- Four of these locate a 7 mm aluminium strap on a cast aluminium frame in a powered prosthesis. Eight are needed a year.
- Datum: the face where strap and frame meet.
- Strap: a reamed 9.0 mm hole right through, from the datum out to 7 mm.
- Frame: a reamed 9.0 mm hole, 6.5 mm deep, with an M6 thread beyond it on the same axis.
- An M6 button-head screw, with a head 10.5 mm across, passes through the part and clamps the strap.
- Load: 3.3 kN across the joint, from zero at every step. The screw must not carry it.
- It is fitted and removed by hand, indoors.

Clamping friction under one M6 is about 1 kN, so 3.3 kN has to pass through a solid fit. This is a hollow dowel round the screw, turned from 420 stainless bar bought quenched and tempered.

The outside is 8.98 mm, which slides into the reamed holes with 0.02 mm of play. The 6.2 mm bore clears the screw's thread, but not the fillet under its head, which can be 6.8 mm across: in a plain bore, the head would sit on the sharp edge. So a 0.4 mm chamfer at the flange opens the bore's mouth to 7.0 mm. The remaining ring has 33 mm², so the mean shear stress is 100 MPa.

Below its flange the bush is 13 mm long: 7 in the strap and 6 in the frame. It ends 0.5 mm above the hole's floor, so the flange always seats first and clamps the strap. In the frame the load bears on 9 × 6 mm, at about 61 MPa.

The flange is 12 mm across and 2 mm thick, and carries the screw's head. A 0.4 mm chamfer leads the bush in.

The part in CadQuery (millimetres):

```python
"""Shear bush. A hollow dowel round each of the strap's screws: it bears 3.3 kN across the joint, so that the screw only clamps.

z = 0 is the flange's underside, 7 mm out from the datum; +z points away from the frame.
"""

import cadquery as cq

BAND_T = 7
SHEAR_D = 8.98
SHEAR_INSIDE = 6.2
SHEAR_GRIP = 6
SHEAR_FLANGE_D = 12
SHEAR_FLANGE = 2
SHEAR_MOUTH = 0.4  # the bore's chamfer, clear of the fillet under the screw's head


def shear_profile():
    r, length = SHEAR_D / 2, BAND_T + SHEAR_GRIP
    return [(r - 0.4, -length), (r, 0.4 - length), (r, 0), (SHEAR_FLANGE_D / 2, 0), (SHEAR_FLANGE_D / 2, SHEAR_FLANGE)]


bush = (
    cq.Workplane("XZ")
    .polyline([
        (SHEAR_INSIDE / 2, shear_profile()[0][1]),
        *shear_profile(),
        (SHEAR_INSIDE / 2 + SHEAR_MOUTH, SHEAR_FLANGE),
        (SHEAR_INSIDE / 2, SHEAR_FLANGE - SHEAR_MOUTH),
    ])
    .close()
    .revolve(360, (0, 0, 0), (0, 1, 0))
)

result = bush
```
